We need the upper bearing for the spindle of a hand-cranked spice mill. It is in plain view above the bowl, so it should look finished.

Datum: the top face of the bridge that carries it, a 1.5 mm brass strip with a 10.2 mm hole.

- The spindle is 6.94 mm in diameter and wants 0.04 to 0.10 mm of play.
- Higher up the spindle becomes a square whose corners reach the same 6.94 mm. The square starts anywhere from +9.5 to +13, depending on the grind setting.
- The crank's hub, 10 mm across at its foot, rides on this part at +14 and presses down on it.
- A plastic cup, 12 mm across, turns against its underside at −2 and must not rub on the bridge.

A jam pushes the spindle sideways with 92 N here. Spice lies all round it. 1,000 a year.

Spice touches it, so I turn it from C260 brass bar rather than a leaded free-cutting grade. It is soldered into the bridge by a 10 mm stem. The stem is 2 mm long and stands 0.5 mm proud of the strip underneath, so the cup runs on the stem and not on the bridge.

The bore is reamed to 7 mm, which gives 0.06 mm of play. It bears over 11.2 mm, so 92 N makes only 92 / (7 × 11.2) = 1.2 MPa. From +9.2 upward the bore opens to 7.4 mm. The square's corners come down to +9.5 at the coarsest setting, and without this recess they would scrape the bearing.

Outside, a 13.4 mm milled foot runs through a cove into a ball of the same diameter. The neck is 9.4 mm and leaves a 1.2 mm wall. The ball is cut flat at +14, which gives the crank a ring about 10 mm across to ride on.

The part in FreeCAD (millimetres):

```python
"""Collar."""

from math import acos, atan2, cos, hypot, pi, sin, sqrt, tan
import FreeCAD as App
import Part
from FreeCAD import Vector

COLLAR_H, COLLAR_D, COLLAR_FOOT_T, COLLAR_NECK_D, COLLAR_BALL_Z = 14, 13.4, 2.6, 9.4, 9.5
COVE_R = 1.4
KNURL_PITCH = 1
KNURL_DEPTH = 0.25
COLLAR_STEM_D, COLLAR_STEM_L = 10, 2
COLLAR_RECESS_D, COLLAR_RECESS = 7.4, 4.8  # keeps the square's corners off the bearing
JOURNAL_D = 7


def ball(rim, neck_d, cove_r, ball_d, centre, top):
    """An outline from a flange's rim through a cove and over a ball, to the axis at height top."""
    r, out = ball_d / 2, neck_d / 2 + cove_r
    rise = acos(out / (r + cove_r))
    hollow = Vector(out, 0, centre - out * tan(rise))
    to_rim = rim - hollow
    fall = pi + atan2(to_rim.z, to_rim.x) - acos(cove_r / hypot(to_rim.x, to_rim.z))
    crown = Vector(sqrt(r * r - (top - centre) ** 2), 0, top)
    cove_foot = hollow - Vector(cove_r * cos(fall), 0, cove_r * sin(fall))
    cove_head = hollow + Vector(-cove_r * cos(rise), 0, cove_r * sin(rise))
    return [
        Part.LineSegment(rim, cove_foot).toShape(),
        Part.Arc(cove_foot, Vector(neck_d / 2, 0, hollow.z), cove_head).toShape(),
        Part.Arc(cove_head, Vector(r, 0, centre), crown).toShape(),
        Part.LineSegment(crown, Vector(0, 0, top)).toShape(),
    ]


def knurl(d, z, height):
    """The grooves of a straight knurl round a rim."""
    count = round(pi * d / KNURL_PITCH)
    r = d / 2
    corners = [
        Vector(r + KNURL_DEPTH, 0, z),
        Vector(r, KNURL_DEPTH, z),
        Vector(r - KNURL_DEPTH, 0, z),
        Vector(r, -KNURL_DEPTH, z),
    ]
    groove = Part.Face(Part.makePolygon(corners + corners[:1])).extrude(Vector(0, 0, height))
    return Part.makeCompound([
        groove.rotated(Vector(0, 0, 0), Vector(0, 0, 1), (180 + 360 * i) / count)
        for i in range(count)
    ])


rim, stem = Vector(COLLAR_D / 2, 0, COLLAR_FOOT_T), COLLAR_STEM_D / 2
outline = Part.makePolygon([
    Vector(0, 0, COLLAR_H),
    Vector(0, 0, -COLLAR_STEM_L),
    Vector(stem, 0, -COLLAR_STEM_L),
    Vector(stem, 0, 0),
    Vector(COLLAR_D / 2, 0, 0),
    rim,
])
profile = Part.Wire(
    outline.Edges + ball(rim, COLLAR_NECK_D, COVE_R, COLLAR_D, COLLAR_BALL_Z, COLLAR_H)
)
collar = Part.Face(profile).revolve(Vector(0, 0, 0), Vector(0, 0, 1), 360)
bore = Part.makeCylinder(JOURNAL_D / 2, COLLAR_H + COLLAR_STEM_L, Vector(0, 0, -COLLAR_STEM_L))
recess = Part.makeCylinder(
    COLLAR_RECESS_D / 2, COLLAR_RECESS, Vector(0, 0, COLLAR_H - COLLAR_RECESS)
)
collar = collar.cut(bore.fuse(recess))
collar = collar.cut(knurl(COLLAR_D, 0, COLLAR_FOOT_T + 0.5)).removeSplitter()

result = collar
Part.show(result)
```
